The front wheel of a tracked pool robot takes power from a gear, pulls the track and drives a brush. Axis z, outward; z = 0 at the face toward the hull.

- Input: a gear of 20 teeth, module 2, axis 76 mm away, at z -8.5 to -1.5.
- Output to the brush: a gear of 14 teeth, same module and place along z, axis 34 mm away.
- Track: inner face at radius 60, 26 teeth to a turn, each 9 high, 5.2 wide at the root and 2 at the tip, lying between z 3 and 26.2.
- Axle: a fixed bush, 24 mm at z 0 and tapering by 0.6° a side to 23.5 at z 23, with a retaining disc of 33 mm at z 23. A socket of 30 mm surrounds it up to z -0.3.
- A cap closes the wheel at z 27. Its three loops, at radius 38 and 90, 210 and 330°, must snap in at z 15.
- 3.1 N m, 6 at peak, 27.5 rpm; water and sand.
- 40,000 a year.

Two gears and a sprocket share one axis, so I mould them as one piece and save every joint between them. Acetal suits teeth and bearing alike, since water lubricates it.

The distances set the gears: 76 mm gives 56 outer teeth, 34 mm gives 48 inner ones. Both lie on one ring, 8 mm wide, with 3 mm left between their roots. It clears the socket easily. At peak the outer teeth carry 6 / 0.056 = 107 N.

The rim folds into 26 notches, 7.4 mm wide at the mouth and 5.8 at the floor, so the track's teeth swing in and out freely. The fold's wall is 2.1 mm in the flanks and 2.4 elsewhere at the web; draft on both faces thins it to 1.5 and 1.9 at the open edge. A 2.2 mm web beside them guides the track.

The hub's bore is 24.3 mm at z 0 and tapers with the bush, to 23.8 at its outer end, so the play stays 0.3 mm all along. The hub ends 0.3 mm before the disc. Three ribbed posts have barbs for the cap; windows in the web let the mould form their undersides without slides.

The part in build123d (millimetres):

```python
"""Drive wheel."""

from math import acos, cos, degrees, pi, radians, sin, tan
from build123d import *

FINE = 0.6
LEAD_IN = 0.5  # chamfer on shafts, spigots and bores
FAR = 300  # reach of a cut that goes right through
SIDES = (-1, 1)  # right, left
AXLE_Z = 66
BELT_T = 3
LUG_H = 3
WHEEL_R = AXLE_Z - LUG_H - BELT_T
WHEEL_TEETH = 26
TOOTH_H = 9
NOTCH_W = (7.4, 5.8)
WEB_Y, RIM_Y, WEB_T = 175, 202, 2.2  # a wheel's inner and outer face, and its web
AXLE_D = 24
HUB_END_Y = 198
CAP_SPOKES = (30, 150, 270)
CATCH_R, CATCH_Y, BARB, BARB_W = 37, 190, 0.8, 6  # the caps' snaps
MODULE = 2
BACKLASH = 0.3
RING_W = 8
RING_N = 56
INNER_N = 48


def slope(angle):
    return tan(radians(angle))


def polar(r, angle):
    return r * cos(radians(angle)), r * sin(radians(angle))


def post(at, way, d, length, draft=FINE):
    """A round boss or core pin: d across where it starts, narrowing by the draft along its way."""
    plane = Plane(origin=at, z_dir=way)
    return Solid.make_cone(d / 2, d / 2 - length * slope(draft), length, plane) if draft else Solid.make_cylinder(d / 2, length, plane)


def lead_in(at, way, d):
    """The chamfer at the mouth of a bore that runs that way."""
    return post(at, way, d + 2 * LEAD_IN, LEAD_IN + 0.2, 45)


def pad(at, w, l, r, height, draft=FINE, plane=Plane.XY):
    """A rounded rectangle, w by l where it starts, narrowing by the draft over its height (which may be negative)."""
    with BuildPart() as shape:
        for rise in (0, height):
            less = abs(rise) * slope(draft)
            with BuildSketch(plane.offset(at[2] + rise)), Locations(at[:2]):
                RectangleRounded(w - 2 * less, l - 2 * less, max(r - less, 0.2)) if r else Rectangle(w - 2 * less, l - 2 * less)
        loft(ruled=True)
    return shape.part.solid()


def outline(points, radii=()):
    """A face inside the points, with the corners in radii, (index, radius), rounded."""
    face = Face(Wire.make_polygon(points))
    for index, r in radii:
        face = face.fillet_2d(r, [face.vertices().sort_by_distance(points[index])[0]])
    return face


def across(face, y0=-FAR, y1=FAR):
    """A side view (x, z), drawn through from y0 to y1."""
    return Solid.extrude(Plane.XZ.offset(-y0) * face, (0, y1 - y0, 0))


def gear_face(teeth, thinner=BACKLASH / 2, tip=1, root=1.25):
    """Involute teeth of 20 degrees, one of them on +x."""
    pitch = MODULE * teeth / 2
    base, low, high = pitch * cos(radians(20)), pitch - root * MODULE, pitch + tip * MODULE
    start = max(base, low)

    def half(r):
        roll = acos(min(base / r, 1))
        return degrees((pi * MODULE / 2 - thinner) / (2 * pitch) + slope(20) - radians(20) - tan(roll) + roll)

    edges = []
    for k in range(teeth):
        middle = 360 * k / teeth
        rise, fall = ([polar(r, middle + way * half(r)) for r in (low, start, (start + high) / 2, high)] for way in SIDES)
        edges += [Edge.make_three_point_arc(*rise[1:]), Edge.make_line(rise[3], fall[3]), Edge.make_three_point_arc(*fall[:0:-1])]
        edges += [Edge.make_line(*flank[:2]) for flank in (rise, fall) if start > low]
        edges.append(Edge.make_line(fall[0], polar(low, middle + 360 / teeth - half(low))))
    return Face(Wire(edges))


UP = (0, 0, 1)


def notched(outer, inner, wide, narrow, z):
    """A circle with a notch for each tooth of the track."""
    a, b, edges = degrees(wide / 2 / outer), degrees(narrow / 2 / inner), []
    for k in range(WHEEL_TEETH):
        turn, step = 360 * k / WHEEL_TEETH, 360 / WHEEL_TEETH
        points = [(*polar(r, turn + angle), z) for r, angle in ((outer, -a), (inner, -b), (inner, b), (outer, a), (outer, step / 2), (outer, step - a))]
        edges += [*(Edge.make_line(p, q) for p, q in zip(points, points[1:4])), Edge.make_three_point_arc(*points[3:])]
    return Wire(edges)


def hub_bore(more=0):
    return post((0, 0, 0), UP, AXLE_D + 0.3 + more, HUB_END_Y - WEB_Y)


def barb_windows():
    return [Rot(0, 0, angle + 60) * pad((CATCH_R + 1.1, 0, 0), 3, BARB_W + 0.5, 0, CATCH_Y - WEB_Y) for angle in CAP_SPOKES]


def wheel():
    high, root = RIM_Y - WEB_Y, WHEEL_R - TOOTH_H - 0.3
    less, catch = (high - WEB_T) * slope(FINE), CATCH_Y - WEB_Y
    with BuildPart() as shape:
        Cylinder(WHEEL_R, WEB_T, align=(Align.CENTER, Align.CENTER, Align.MIN))
        add(Solid.make_loft([notched(WHEEL_R - d, root - d, *(w + 2 * d for w in NOTCH_W), z) for d, z in ((0, WEB_T), (less, high))], ruled=True))
        add(Solid.make_loft([notched(WHEEL_R - 2.4 + d, root - 2.4 + d, *(w + 3.8 - 2 * d for w in NOTCH_W), z) for d, z in ((0, WEB_T), (less, high))], ruled=True), mode=Mode.SUBTRACT)
        add(post((0, 0, WEB_T), UP, AXLE_D + 6, HUB_END_Y - 0.3 - WEB_Y - WEB_T))
        ribs = [Rot(0, 0, round(angle * WHEEL_TEETH / 360) * 360 / WHEEL_TEETH) * pad(((root + 12) / 2, 0, WEB_T), root - 14.4, 1.8, 0, 14) for angle in CAP_SPOKES]
        for angle in CAP_SPOKES:  # posts with a barb for the cap
            barb = across(outline([(CATCH_R - 1, catch), (CATCH_R + BARB, catch), (CATCH_R + BARB, catch + 1), (CATCH_R - 0.4, catch + 4), (CATCH_R - 1, catch + 4)]), -BARB_W / 2, BARB_W / 2)
            ribs += [Rot(0, 0, angle + 60) * shape for shape in (pad((24.5, 0, WEB_T), 23, 2, 0, 14), pad((CATCH_R - 1.3, 0, WEB_T), 2.6, 14, 0, catch + 4 - WEB_T), barb)]
        add(ribs)
        add([hub_bore(), lead_in((0, 0, 0), UP, AXLE_D + 0.3), *barb_windows()], mode=Mode.SUBTRACT)
    return shape.part


with BuildPart() as drive:
    add(wheel())
    with BuildSketch():  # the idler gear drives the outer teeth, the inner ones drive the brush
        add(gear_face(RING_N))
        add(gear_face(INNER_N, -BACKLASH / 2, 1.25, 0.7), mode=Mode.SUBTRACT)
    extrude(amount=-RING_W)

result = drive.part
```
